We need a post that carries a hot pan above a sheet steel base and lets as little heat down as possible. Four of them stand at the corners of a 136 x 76 mm rectangle.

The pan's flat underside is at up to 150 °C and must lie 29 mm above the base; a frame and two seals above depend on that height. An M4 screw runs up through each post from below the base into the pan. When hot, the pan carries the screws outward by 0.2 mm.

The pan and all it carries weigh about 27 N; let one post be able to take all of it, besides the screw's pull. A hole of 12.5 mm in the surrounding insulation is the room available. That makes 8,000 posts a year.

Low conduction at 150 °C, in pure compression, points to steatite. It is dry pressed and fired, then both ends are ground, because firing shrinkage alone would not hold the 29 mm height.

The post is a plain tube, 12 mm outside with a 5 mm bore. Its section is 93.5 mm², so 27 N gives 0.3 MPa. The screw's pull is the larger load: tightened to 1.5 Nm, an M4 screw pulls with about 1.5 / (0.2 x 0.004) = 1,900 N. On the chamfered ends, 75.4 mm² each, both loads together give 26 MPa, and steatite bears several hundred in compression. At 2.5 W/mK and 125 K, each post passes 2.5 x 93.5e-6 / 0.029 x 125 = 1 W. The same tube in steel, at 50 W/mK, would pass 20 W.

The bore leaves 0.5 mm round the M4 screw. If the post stands centred, the pan's 0.2 mm of movement therefore does not press the screw against the ceramic, which bears sideways load badly. There is no thread in it for the same reason. The outer edges have 0.5 mm chamfers, since sharp ceramic corners chip.

CAD program (build123d, mm):

```python
"""Standoff. Steatite post between base and pan; its ends are ground"""

from build123d import *

CLEAR = {3: 3.4, 4: 4.5}
STANDOFF_D, STANDOFF_H = 12, 29
BREAK = 0.5
ON_FLOOR = (Align.CENTER, Align.CENTER, Align.MIN)


def ring(outside, bore, height):
    with BuildPart() as piece:
        Cylinder(outside / 2, height, align=ON_FLOOR)
        Hole(bore / 2)
    return piece.part


height = STANDOFF_H

with BuildPart() as post:
    add(ring(STANDOFF_D, CLEAR[4] + 0.5, height))
    chamfer(post.edges().filter_by(GeomType.CIRCLE).group_by(SortBy.RADIUS)[-1], BREAK)

result = post.part
```
